Holds two lift motors, one above and one below, at the end of a spraying drone's arm.

- Datum: the point on the rotor axis midway between the motors; z along that axis, x outward.
- Motor feet: at z = ±50. Each has a 72 mm pilot, 3 mm high, and four M6 screws on an 84 mm circle, at 45° to x.
- Arm: a carbon tube, 50 mm outside, whose axis passes through the datum and falls 3° outward. It ends 54 mm short of the datum and has a level 6.6 mm cross hole 88 mm short of it.
- Motor leads pass in 15 mm bundles, 70 mm from the axis.
- Load: 1,000 N of lift at peak; 32 N m about z if one motor stops.
- Constant vibration, rain, spray chemicals.
- 40,000 needed a year.

The two feet face each other 100 mm apart, so the natural shape is an open ring between them with a socket on its side. I forge it in 6061-T6 and machine only the seats and holes.

The ring is 101 mm across at its middle. Its wall thins from 6.5 mm there to 3.7 mm at the seats, which is draft for the dies. Inside, four ribs run from seat to seat under the motor screws, with 12 mm of M6 thread at each end. They also carry the 72.1 mm recess that centres the motor; at 4 mm deep it clears the 3 mm pilot, so the foot seats on its face.

The tube's socket is bored at 3° to the seats. It holds about 58 mm of tube, bonded, and an M6 cross bolt backs up the bond. At its mouth, 1,000 N × 0.112 m = 112 N m gives about 13 MPa in the 58 mm sleeve.

CAD program (build123d, mm):

```python
"""Motor mount."""

import math
from collections import namedtuple
from build123d import *

Hole = namedtuple("Hole", "at along d depth thread reamed", defaults=(0, False))  # thread: how deep it is tapped
PITCH = {3: 0.5, 4: 0.7, 5: 0.8, 6: 1, 8: 1.25, 10: 1.5, 12: 1.5, 16: 1.5, 33: 1.5}
SIDES = (1, -1)
ALONG = Plane.YZ  # features that run along x
ASIDE = Plane(origin=(0, 0, 0), x_dir=(1, 0, 0), z_dir=(0, 1, 0))  # features that run along y


def tan(degrees):
    return math.tan(math.radians(degrees))


def polar(r, degrees):
    return r * math.cos(math.radians(degrees)), r * math.sin(math.radians(degrees))


POD_TILT = 3
ARM_D = 50
BOND_BORE = ARM_D + 0.2  # room for the epoxy
MOUNT_H, MOUNT_D, MOUNT_BOLT_X, MOUNT_SOCKET = 100, 101, -88, (-112, -54)
FOOT_R = 42
FOOT_PILOT = 72
MOUNT_PILOT, MOUNT_BOLT_SEAT, SPOT_FACE = (FOOT_PILOT + 0.1, 4), 31, 14


def outline(points):
    """A closed sketch through (x, y) or (x, y, corner radius)."""
    face = Face(Wire.make_polygon([p[:2] for p in points]))
    for x, y, *radius in points:
        if radius:
            face = face.fillet_2d(radius[0], [min(face.vertices(), key=lambda v: math.hypot(v.X - x, v.Y - y))])
    return face if face.normal_at().Z > 0 else -face


def feature(solid, at, on, mode):
    """Adds or cuts the solid at one spot of a plane, or at each of a list."""
    add([solid.moved(on.location * Pos(*spot)) for spot in (at if isinstance(at, list) else [at])], mode=mode)


def pad(sketch, start, end, draft=0, on=Plane.XY, mode=Mode.ADD, at=(0, 0)):
    """Extrudes the sketch from start to end, narrowing by the draft."""
    rise = (0, 0, abs(end - start))
    solid = Solid.extrude_taper(sketch.face(), rise, draft) if draft else Solid.extrude(sketch.face(), rise)
    feature(Pos(0, 0, start) * (solid if end > start else solid.mirror(Plane.XY)), at, on, mode)


def revolved(profile):
    return Solid.revolve(Plane.XZ * outline(profile), 360, Axis.Z)


def turned(profile, at=(0, 0), on=Plane.XY, mode=Mode.ADD):
    """Revolves a profile of (radius, height)."""
    feature(revolved(profile), at, on, mode)


def post(d, start, end, draft=0, at=(0, 0), on=Plane.XY, mode=Mode.ADD):
    """A round boss or hole, d across at its start."""
    turned([(0, start), (d / 2, start), (d / 2 - abs(end - start) * tan(draft), end), (0, end)], at, on, mode)


def drill(holes):
    """Drilled, reamed and tapped holes; a thread is plain, at its major diameter."""
    cuts = []
    for hole in holes:
        r = (hole.d - PITCH[hole.d] if hole.thread else hole.d) / 2
        mouth = [(hole.d / 2, -1), (hole.d / 2, hole.thread), (r, hole.thread)] if hole.thread else [(r, -1)]
        cuts.append(Plane(hole.at, z_dir=hole.along) * revolved([(0, -1), *mouth, (r, hole.depth), (0, hole.depth + 0.6 * r)]))
    add(cuts, mode=Mode.SUBTRACT)


MOUNT_AXIS = Rot(0, POD_TILT, 0)  # the arm, as the mount sees it


def mount_holes(side):
    return [Hole((*polar(FOOT_R, a), side * MOUNT_H / 2), (0, 0, -side), 6, 16, 12) for a in (45, 135, 225, 315)]


def motor_mount_forging():
    top, end = MOUNT_H / 2 + 1, MOUNT_SOCKET[0]
    with BuildPart() as mount:
        turned([(0, end - 3), (29, end - 3), (31, -30), (0, -30)], on=Plane(MOUNT_AXIS * ALONG.location))
        pad(outline([(end - 2.8, 0), (end + 1, -35), (0, -35), (0, 35), (end + 1, 35)]), -40, 40, on=Plane(MOUNT_AXIS * ASIDE.location), mode=Mode.INTERSECT)
        turned([(0, -32.5), (9, -32), (10, 0), (9, 32), (0, 32.5)], (MOUNT_BOLT_X, 0), Plane(MOUNT_AXIS * ASIDE.location))
        for s in SIDES:
            post(MOUNT_D, 0, s * top, 1.5)
            with PolarLocations(49, 4, 45):
                post(15, 0, s * 42, 3)
        turned([(0, -top), (45.5, -top), (44, 0), (45.5, top), (0, top)], mode=Mode.SUBTRACT)
        with PolarLocations(0, 4, 45):
            for s in SIDES:
                pad(outline([(48, -14), (48, 14), (32.5, 7, 6), (32.5, -7, 6)]), 0, s * top, 2)
    return mount.part


across = Plane(MOUNT_AXIS * ASIDE.location)
with BuildPart() as mount:
    add(motor_mount_forging())
    post(BOND_BORE, -120, MOUNT_SOCKET[1], on=Plane(MOUNT_AXIS * ALONG.location), mode=Mode.SUBTRACT)
    post(6.6, -40, 40, 0, (MOUNT_BOLT_X, 0), across, Mode.SUBTRACT)
    for s in SIDES:
        post(SPOT_FACE, s * MOUNT_BOLT_SEAT, s * 40, 0, (MOUNT_BOLT_X, 0), across, Mode.SUBTRACT)
        post(120, s * MOUNT_H / 2, s * 60, mode=Mode.SUBTRACT)
        post(MOUNT_PILOT[0], s * (MOUNT_H / 2 - MOUNT_PILOT[1]), s * 60, mode=Mode.SUBTRACT)
        drill(mount_holes(s))

result = mount.part
```
